A toothed belt runs from the thigh of a powered leg up to a pulley that stays still on the pelvis. Where the belt meets that pulley, a finger could be drawn in. Fill the space inside the belt's loop.

Datum: the hip axis, which is also the pulley's axis; in mm.

- The thigh's top plate is flat, 120 below the axis, and carries this part. Thigh and part swing together about the axis, from 20° back to 100° forward.
- Pulley: 70 in diameter over its teeth.
- Belt: 15 wide. Between the tooth tips of its two runs there is 58.7 at the plate, widening evenly to 61 at 26.5 below the axis.
- On either side of the belt there is at least 1.5 of free space.
- It is fitted from above, before the pulley and belt are in place.
- It must withstand a push by hand.

Required: two a year.

The guard turns about the pulley's own axis, so a top hollowed to an arc about that axis keeps the same gap at every hip angle. I set the gap at 3 mm. The two horns of the arc rise towards the nips, where the belt meets the pulley level with the axis. With upright sides and horns that end 30 mm below the axis, a pocket about 7 mm across would be left above each horn, open at the sides, where a fingertip can be pinched. So the guard's sides lean out with the belt, and the horns rise to 26.6 mm below the axis. That cuts the pocket to 5 mm, still open at the sides.

The guard is 54 mm wide at the plate and 57 mm across the horns, which leaves at least 2 mm to the tooth tips on each side, and as thick as the belt, 15 mm.

It carries almost no load, so it is a hollow box printed from nylon powder in PA12: 2.5 mm walls, which thicken to 3.8 mm at the sides below the horns, a 1.5 mm outer face and a 5 mm foot. The inner side is open, which lets the powder out.

Two M4 screws, 24 mm apart, hold the foot. Their 8 mm access holes run down through the hollow top, so a long key reaches them from above before the pulley is there.

CAD program (build123d, mm):

```python
"""Hip nip guard. Stands on the top plate and fills the hip belt's loop up to the fixed pulley"""

from math import radians, sin, tan
from build123d import *

FIXED_D = 69.93
BELT_W = 15
BELT_FLOAT = 0.5
FLANGE_T = 1.52
HUB_SPACER = 3
NIP_GUARD = (52, 43, 34)
NIP_GAP = 3
HIP_NIP_SCREW = 12
NIP_FOOT = 5
ARM_DROP = 120
OUTER_X = 45
CARRIER_T = 7
CARRIER_SUNK = 2
DRIVE_X = OUTER_X - CARRIER_T
OUTPUT_Z = 21
OUTPUT_X = DRIVE_X + OUTPUT_Z
HIP_HUB_X = OUTPUT_X + CARRIER_SUNK + HUB_SPACER
CLEAR = {2.5: 2.9, 3: 3.4, 4: 4.5, 5: 5.5, 6: 6.6, 10: 11}
CAP_HEAD = {2.5: (4.5, 2), 3: (5.5, 2.5), 4: (7, 3), 5: (8.5, 4), 6: (10, 5), 10: (16, 8)}  # across, key
Z = Vector(0, 0, 1)


def outline(corners):
    """A face through corners (u, v) or (u, v, radius)."""
    spots, edges, ends = [Vector(*c[:2]) for c in corners], [], []
    for k, (p, c) in enumerate(zip(spots, corners)):
        a, b, r = (spots[k - 1] - p).normalized(), (spots[(k + 1) % len(spots)] - p).normalized(), sum(c[2:])
        half = radians(a.get_angle(b)) / 2
        ends.append((p + a * (r / tan(half)), p + b * (r / tan(half))))
        if r:
            edges.append(Edge.make_three_point_arc(ends[k][0], p + (a + b).normalized() * (r / sin(half) - r), ends[k][1]))
    edges += [Edge.make_line(p[1], q[0]) for p, q in zip(ends, ends[1:] + ends[:1]) if (p[1] - q[0]).length > 1e-6]
    face = Face(Wire(edges))
    return face if face.normal_at().Z > 0 else -face


def panel(u0, u1, v0, v1, r=0):
    return outline([(u0, v0, r), (u1, v0, r), (u1, v1, r), (u0, v1, r)])


def facing(point, way):
    """The place whose z points along way."""
    return Location(Plane(point, z_dir=way))


def spun(profile):
    """A solid of revolution about z from (radius, z) points."""
    return Solid.revolve(Plane.XZ * outline(profile), 360, Axis.Z)


def counterbored(m, depth, sunk):
    r = CAP_HEAD[m][0] / 2 + 0.5
    return [(r, 0), (r, sunk), (CLEAR[m] / 2, sunk), (CLEAR[m] / 2, depth), (0, depth)]


def drill(hole, way, points):
    """Cuts the hole into the part being built, at each point, along way."""
    with Locations(*(facing(p, way) for p in points)):
        add(spun([(0, hole[0][1]), *hole]), mode=Mode.SUBTRACT)


def slab(face, plane, a, b, mode=Mode.ADD):
    """Extrudes the face on plane from a to b in the part being built."""
    extrude(plane.offset(a) * face, amount=b - a, dir=plane.z_dir, mode=mode)


def disc(d, u=0, v=0):
    return Face(Wire.make_circle(d / 2, Plane((u, v, 0))))


HIP_BELT_X = HIP_HUB_X + FLANGE_T + BELT_FLOAT
HIP_NIP_SCREWS = [(HIP_BELT_X + BELT_W / 2, side * HIP_NIP_SCREW) for side in (-1, 1)]

half, r, wall = NIP_GUARD[0] / 2 + 1, FIXED_D / 2 + NIP_GAP, 2.5
tip, top = half + 1.5, -26.5  # the sides lean out with the belt, so that the horns reach up into the nips
with BuildPart() as guard:
    slab(outline([(-half, -ARM_DROP, 2), (half, -ARM_DROP, 2), (tip, top, 2), (-tip, top, 2)]) - disc(2 * r), Plane.YZ, HIP_BELT_X, HIP_BELT_X + BELT_W)
    slab(panel(wall - half, half - wall, NIP_FOOT - ARM_DROP, -r - wall, 4), Plane.YZ, HIP_BELT_X, HIP_BELT_X + BELT_W - 1.5, Mode.SUBTRACT)
    drill(counterbored(4, ARM_DROP, ARM_DROP - NIP_FOOT), -Z, [(x, y, 0) for x, y in HIP_NIP_SCREWS])

result = guard.part
```
